A swivel arm carries a suction cup through 135 degrees, and the cup must stay upright all the way. A parallel link beside the arm sees to that.

- The arm's two pivots are 219 mm apart. The link's pivots must match this.
- At each end the link turns on a shoulder screw: 5.95 mm across, 3.2 mm long under the head.
- It moves in a gap of 4.6 mm between the arm's face and the cup holder's lever.
- The lever is 35 mm long, but at the start of the swing only 12.8 mm of it acts. A 5 N knock on the cup, 56 mm below its pivot, then loads the link with 22 N, in tension or compression.
- Indoor use, 100 a year.

The centre distance matters most, since any error tilts the cup. Both holes are therefore reamed to 6 mm in one jig, 219 mm apart, after the strip is laser cut from aluminium 5052. Anodising finishes it.

The strip is 3 mm thick. That leaves 0.2 mm of end play under the screws' heads, and 1.5 mm between the link and the arm. It is 10 mm wide with round ends, so 2 mm of metal stays on each side of a hole.

Strength is no issue: 22 N on 4 x 3 mm is under 2 MPa. In compression the strip would buckle sideways at about π² x 70,000 x 22.5 / 219² = 324 N, some fifteen times the load.

The part in FreeCAD (millimetres):

```python
"""Tie rod."""

import FreeCAD as App
import Part
from FreeCAD import Vector

SWIVEL_L = 219
TIE_ROD_W = 10
TIE_ROD_T = 3
PIVOT_D = 6

TIE_ROD_HOLES = [(0, 0), (0, -SWIVEL_L)]


def make_tie_rod():
    r = TIE_ROD_W / 2
    outline = Part.Wire([
        Part.LineSegment(Vector(r, -SWIVEL_L, 0), Vector(r, 0, 0)).toShape(),
        Part.Arc(Vector(r, 0, 0), Vector(0, r, 0), Vector(-r, 0, 0)).toShape(),
        Part.LineSegment(Vector(-r, 0, 0), Vector(-r, -SWIVEL_L, 0)).toShape(),
        Part.Arc(Vector(-r, -SWIVEL_L, 0), Vector(0, -SWIVEL_L - r, 0), Vector(r, -SWIVEL_L, 0)).toShape(),
    ])
    rod = Part.Face(outline).extrude(Vector(0, 0, TIE_ROD_T))
    for x, y in TIE_ROD_HOLES:
        rod = rod.cut(Part.makeCylinder(PIVOT_D / 2, TIE_ROD_T + 2, Vector(x, y, -1)))
    return rod


result = make_tie_rod()
Part.show(result)
```
